A 0.8 kg centrifuge must stand on wet or dry lab benches without sliding, and be supported at least 65 mm behind its spin axis so that the open lid does not tip it. This footing is bonded to a flat plastic underside that is 126.6 mm wide and runs from 78.5 mm in front of the axis to 71.3 mm behind it, where it narrows to 66.4 mm. Screwdrivers must still reach four wells, up to 7.2 mm wide, at (±56, −51) and (±46, 35) from the axis, y rearward. Expect water, detergent and alcohol, 4 to 40 °C, and 10,000 pieces a year.

Four separate feet would have to sit inboard of the rear corners and be placed one by one. A single sheet, glued on, puts support right to the edges in one step. I press it from nitrile rubber, which grips and stands the cleaning.

The sheet is 1.5 mm thick and follows the underside 0.3 mm inside its edge. Studs 2.2 mm high stand on a 10 mm grid. The last row lies 68 mm behind the axis, beyond the 65 mm asked for, and the side rows lie 60 mm out.

Each stud tapers from 4.2 mm at the sheet to 2.4 mm at the tip, so it leaves the mould easily. Four holes of 7.6 mm clear the screw wells, and no stud is centred within 6.5 mm of their centres. The nearest are centred 6.7 mm away, which leaves 0.8 mm between a stud's foot and a hole's edge. The back is flat, for the glue and as the mould's parting face.

The part in build123d (millimetres):

```python
"""Sole."""

from math import dist
from build123d import *

UP = (Align.CENTER, Align.CENTER, Align.MIN)
STEP = 0.4
BODY_R, BOW_R, FRONT_Y = 66, 81.2, -63
REAR_W, REAR_Y, REAR_R = 71, 73.6, 10
BASE_SCREWS = [(-56, -51, 54.5), (56, -51, 54.5), (-46, 35, 43), (46, 35, 43)]  # x and y of the screw wells; the third figure, a height, is not used here
STUD_H, STUD_PITCH, SOLE_T = 2.2, 10, 1.5
BASE_Z = STUD_H + SOLE_T
BASE_GAP = 2.7


def outline(inset, z, rear=True):
    """The housing's outline at its foot, drawn at height z."""
    with BuildSketch(Plane.XY.offset(z)) as plan:
        Circle(BOW_R - inset)
        with Locations((0, FRONT_Y + inset)):
            Rectangle(200, 50, align=(Align.CENTER, Align.MAX), mode=Mode.INTERSECT)
        Rectangle(2 * (BODY_R - inset), -FRONT_Y - inset, align=(Align.CENTER, Align.MAX))
        Circle(BODY_R - inset)
        fillet([v for v in plan.vertices() if abs(v.X) > BODY_R - inset - 0.1 and v.Y < -1], 1.5)
        if rear:
            with Locations((0, REAR_Y - max(inset - STEP, 0))):
                RectangleRounded(REAR_W - 2 * max(inset - STEP, 0), 40, REAR_R - inset, align=(Align.CENTER, Align.MAX))
    return plan.sketch


plan = outline(BASE_GAP + 0.3, STUD_H)
safe, holes = outline(BASE_GAP + 2.6, 0).face(), [screw[:2] for screw in BASE_SCREWS]
grid = [(i * STUD_PITCH, (j - 0.2) * STUD_PITCH) for i in range(-6, 7) for j in range(-8, 8)]
studs = [p for p in grid if safe.is_inside(p) and all(dist(p, hole) > 6.5 for hole in holes)]
with BuildPart() as sole:
    extrude(plan, SOLE_T)
    with Locations(*studs):
        Cone(1.2, 2.1, STUD_H, align=UP)
    with Locations(*holes):
        Cylinder(3.8, 2 * BASE_Z, mode=Mode.SUBTRACT)

result = sole.part
```
